Nine small conductors in each battery module link a circuit board to the aluminium bars on the cells, to measure each cell's voltage and carry up to 150 mA. The board's edge and the bar's edge are 3 mm apart; from the board's edge, the copper pad reaches 6 mm inward and the place for the joint on the bar lies 6 to 12 mm outward. Seven of the bars have their tops 1 mm below the board's top and two, nickel plated, 1 mm above it, and one part must suit both; bars and board shift against each other as the cells swell and warm to 65 °C, a lid leaves 14 mm above the board, and 432,000 pieces are needed a year.

One end of this strip is soldered to copper and the other laser welded to aluminium. Nickel takes both joints, while an aluminium strip would not take ordinary solder. The current decides nothing: 150 mA in 4 × 0.3 mm is 0.13 A/mm².

Both feet are 6 mm long and differ in height by 1 mm. With the low foot on the bar, the tab fits the seven lower bars. Turned end for end, it has its high foot on the bar and fits the other two, so one tool makes all nine.

Between the feet the strip rises in a bow, with about 8 mm of metal across a 6 mm gap. When bar and board move, the thin bow flexes and spares the solder and the weld. It stands about 3.6 mm above the lower foot's seat, well under the lid.

At 432,000 a year the tabs are notched, bowed and parted in a progressive die.

CAD program (OpenSCAD, mm):

```openscad
// Sense tab. Soldered to the board, and laser welded wherever it comes to lie on its bar; its bow gives. Origin: its middle, under its lower foot.

$fn = 96;

CELL_BAR_T = 3;
END_BAR_T = 5;
TAB_T = 0.3;
TAB_W = 4;
TAB_L = 18;
TAB_FOOT = 6;
TAB_STEP = (END_BAR_T - CELL_BAR_T) / 2;  // the board's top lies half way between those of bridges and end bars, so that one tab serves both

end = TAB_L / 2;
foot = TAB_L / 2 - TAB_FOOT;
path = [[-end, TAB_STEP], [-foot, TAB_STEP], [-TAB_STEP / 2, foot + TAB_STEP / 2], [foot, 0], [end, 0]];

// All that lies below the line at a distance above the path, well past both ends; inside radii of the sheet are r.
module below(distance, t, r) {
    offset(r = distance - r - t)
        offset(r = 2 * r + t)
            offset(delta = -r)
                polygon(concat(
                    [[-2 * end, -end], [-2 * end, path[0][1]]],
                    path,
                    [[2 * end, path[4][1]], [2 * end, -end]]
                ));
}

// Section of a bent sheet: the metal lies above the path, inside radii are r.
module folded(t, r) {
    intersection() {
        difference() {
            below(t, t, r);
            below(0, t, r);
        }
        translate([-end, -t]) square([TAB_L, end]);
    }
}

rotate([90, 0, 0])
    linear_extrude(TAB_W, center = true)
        folded(TAB_T, 2 * TAB_T);
```
